- Clamps one soft silicone finger to the front of a robot gripper's plate.
- Datum: centre of the plate's contact face; x is the direction in which the finger bends, y lies across it.
- Plate: flat, 42 mm wide in y. Two M3 screws come through it at y ±17.5 mm and reach 5.4 mm into the block.
- Finger root: a hollow neck, 18 mm in x by 26 mm in y, corner radius 8 mm, which needs support over 29 mm. At its end a lip stands out 1.2 mm all round and is 3 mm thick.
- Liner: an acetal sleeve, 24 mm long, pressed into the neck from the plate's end once the neck is in the block.
- The lip must be squeezed 0.5 mm against the plate, as the air seal for 1 bar.
- Finger force: 6 N in x, 62 mm in front of the block.
- Wet with tea at times; washed often.
- 3,200 a year.

The block is a collar that traps the finger by its lip, which the liner keeps from folding inward, so no glue is needed and a worn finger can be changed. The neck passes through an opening of its own shape, 18 × 26 mm, over the full 29 mm. At the plate's end a recess 2.5 mm deep takes the 3 mm lip. Tightening the screws closes that half millimetre and makes the seal. The recess is 0.3 mm wider all round than the lip, so that the rubber has somewhere to go.

Outside it measures 25 × 42 mm. That leaves 3.5 mm of wall beside the neck in x, and 2 mm at the recess. In y there is room for the M3 threads, 8 mm deep, with 1.5 mm between thread and recess.

It is milled from 6061 bar. The outer edges are chamfered 0.5 mm for wiping, and black anodising stands up to washing by hand.

A sharp front edge on the opening would cut the rubber that bends over it at every grip, so that edge has a radius of 0.5 mm. The edge that the lip bears on has one of 0.2 mm, which leaves 1 mm of the lip's 1.2 mm on the flat.

The part in FreeCAD (millimetres):

```python
"""Finger block."""

import math
import FreeCAD as App
import Part
from FreeCAD import Vector

PITCH = {1.6: 0.35, 2: 0.4, 3: 0.5, 4: 0.7, 5: 0.8, 6: 1, 7: 1, 8: 1.25}
DRILL_POINT = 118
ARM_W = 42
CORNER = 3
BLOCK_T = 25
BLOCK_L = 29
BLOCK_CHAMFER = 0.5
BLOCK_SCREW_SPAN = 35
BLOCK_THREAD = 8
NECK_T = 18
NECK_W = 26
NECK_ROUND = 8
ROOT_LIP = 1.2
ROOT_LIP_T = 3
ROOT_SQUEEZE = 0.5
LEDGE_ROUND = 0.2
RIM_ROUND = 0.5


def pair(span):
    return [Vector(0, side * span / 2, 0) for side in (-1, 1)]


def rounded_box(t, w, height, radius):
    """A box centred on the z axis, standing on z = 0, with its upright edges rounded."""
    box = Part.makeBox(t, w, height, Vector(-t / 2, -w / 2, 0))
    upright = [e for e in box.Edges if abs(e.CenterOfMass.z - height / 2) < 1e-4]
    return box.makeFillet(radius, upright)


def tapped(at, size, thread):
    """A tapped hole that goes in along +z; the drill's full diameter runs on past the thread."""
    pitch = PITCH[size]
    d = round(size - pitch, 2)
    depth = thread + 1.6 * pitch
    point = d / 2 / math.tan(math.radians(DRILL_POINT / 2))
    mouth = Part.makeCylinder(size / 2, thread, at)
    drill = Part.makeCylinder(d / 2, depth, at)
    tip = Part.makeCone(d / 2, 0, point, at + Vector(0, 0, depth))
    return mouth.multiFuse([drill, tip]).removeSplitter()


def neck(height, grow=0):
    """The finger's root, grown all round by so much."""
    return rounded_box(NECK_T + 2 * grow, NECK_W + 2 * grow, height, NECK_ROUND + grow)


def neck_edges(shape, z):
    """The edges of the neck's opening at height z."""
    return [
        e for e in shape.Edges
        if all(
            abs(v.Z - z) < 1e-4
            and abs(v.X) < NECK_T / 2 + 1e-4
            and abs(v.Y) < NECK_W / 2 + 1e-4
            for v in e.Vertexes
        )
    ]


part = rounded_box(BLOCK_T, ARM_W, BLOCK_L, CORNER)
ends = [e for e in part.Edges if min(abs(e.CenterOfMass.z), abs(e.CenterOfMass.z - BLOCK_L)) < 1e-4]
part = part.makeChamfer(BLOCK_CHAMFER, ends)

ledge = ROOT_LIP_T - ROOT_SQUEEZE
part = part.cut(neck(BLOCK_L))
part = part.cut(neck(ledge, ROOT_LIP + 0.3))

# the opening's edges at the lip's ledge and at the front, where the rubber bends
for level, radius in ((ledge, LEDGE_ROUND), (BLOCK_L, RIM_ROUND)):
    part = part.makeFillet(radius, neck_edges(part, level))

for at in pair(BLOCK_SCREW_SPAN):
    part = part.cut(tapped(at, 3, BLOCK_THREAD))

result = part
Part.show(result)
```
